Design the link between a cat toy's tassel and the ring it hangs from.

The ring is a 3 mm round bar bent to 14.4 mm inside diameter, in a firm elastomer. Its stem snaps into the toy and pulls out whole at about 15 N. The link must swing freely on it, go on and off by hand without tools, and let go under a hard pull before the toy is damaged. The tassel is bought: polyester fibre, 0.9 g, with a bound root 5.6 mm across and 10 mm long that must never come out of the link. Cats will chew this piece. Link and tassel together should stay near 2 g. Our presses allow one side slide in the mould. Yearly need: 200,000.

The hook must spring open again and again, and be chewed, so it is PA6, which is tough and bends further than ABS. It is injection moulded, parted in the plane of the hook.

The eye is 5 mm wide and 8.2 long, loose enough for a 3 mm bar to swing. A slanted slit of 1.5 mm in one leg lets the bar in: the hook has to open by another 1.5 mm. The slit lies just below where the bar rests, so a light straight pull does not lead the bar into it. Nor does a hard one, so the link itself does not let go as it should: the bar bears on the bow and has to unbend it for good, which takes 45 MPa x 1.7 mm³ (the bow's plastic section modulus) / 3.35 mm = 23 N or more. The ring's stem leaves the toy before that, at about 15 N, so the toy is spared, but the link stays on its ring. To let go, the slit must move from the leg to the top of the bow, upright, 2 mm wide and flared on the outside so that the bar still goes in by hand. A pull then wedges the two legs apart by 0.5 mm each. With legs about 6 mm long in moist PA6 that takes up to 3 x 1000 MPa x 0.95 mm⁴ x 0.5 mm / (6 mm)³ = 6.6 N sideways on each, and at friction 0.3 a pull of under 9 N. Dry PA6 is up to three times as stiff, so the links must be moistened after moulding, and pull trials must still show that they let go below 15 N. The bow's section is 1.7 x 2.6 mm, with edges rounded by 0.5.

Below it, a barrel 8.6 mm across holds the tassel. Its cup is 5.6 mm wide and 13.6 deep, so the 10 mm root is glued in along its full length. The wall round it is 1.4 to 1.5 mm. The one side slide forms this cup.

The part in CadQuery (millimetres):

```python
"""Lure holder."""

import math
import cadquery as cq

DRAFT = 0.6
GAP = 0.1  # the hook's sides lie so far inside the barrel's
HOLDER_D, HOLDER_L = 8.6, 21.4
HOLDER_BORE = 5.6
HOLDER_DEEP = 13.6
HOOK_IN, HOOK_W, HOOK_LEG, HOLDER_NECK = 2.5, 2.6, 3.2, 6.2
HOOK_SLIT, SLIT_LEAN, SLIT_DROP = 1.5, 30, 1.4
SLOPE = math.tan(math.radians(DRAFT))
SLIT = cq.Location((-HOOK_IN, 0, -SLIT_DROP), (0, 1, 0), SLIT_LEAN)  # in the hook; x points into its eye


def peg(x, y, d, root, tip):
    """A round post or core pin along z: d at its tip, with draft toward its root."""
    long = abs(tip - root)
    return cq.Solid.makeCone(
        d / 2 + long * SLOPE, d / 2, long, cq.Vector(x, y, root), cq.Vector(0, 0, tip - root)
    )


def holder_bore(past=1):
    return peg(0, 0, HOLDER_BORE, -HOLDER_L - past, HOLDER_DEEP - HOLDER_L)


hook = (
    cq.Workplane("XZ")
    .moveTo(0, -HOLDER_NECK)
    .slot2D(2 * HOLDER_NECK + HOLDER_D - 2 * GAP, HOLDER_D - 2 * GAP, 90)
    .moveTo(0, -HOOK_LEG / 2)
    .slot2D(HOOK_LEG + 2 * HOOK_IN, 2 * HOOK_IN, 90)
    .extrude(HOOK_W / 2, both=True)
    .faces("|Y")
    .edges()
    .fillet(0.5)
    .cut(cq.Workplane("XY").box(2 * HOOK_IN, HOLDER_D, HOOK_SLIT).val().moved(SLIT))
)
holder = (
    cq.Workplane("XY", origin=(0, 0, -HOLDER_L))
    .circle(HOLDER_D / 2)
    .extrude(HOLDER_L - HOLDER_NECK)
    .edges("%CIRCLE")
    .fillet(0.5)
    .union(hook)
    .cut(holder_bore())
)

result = holder
```
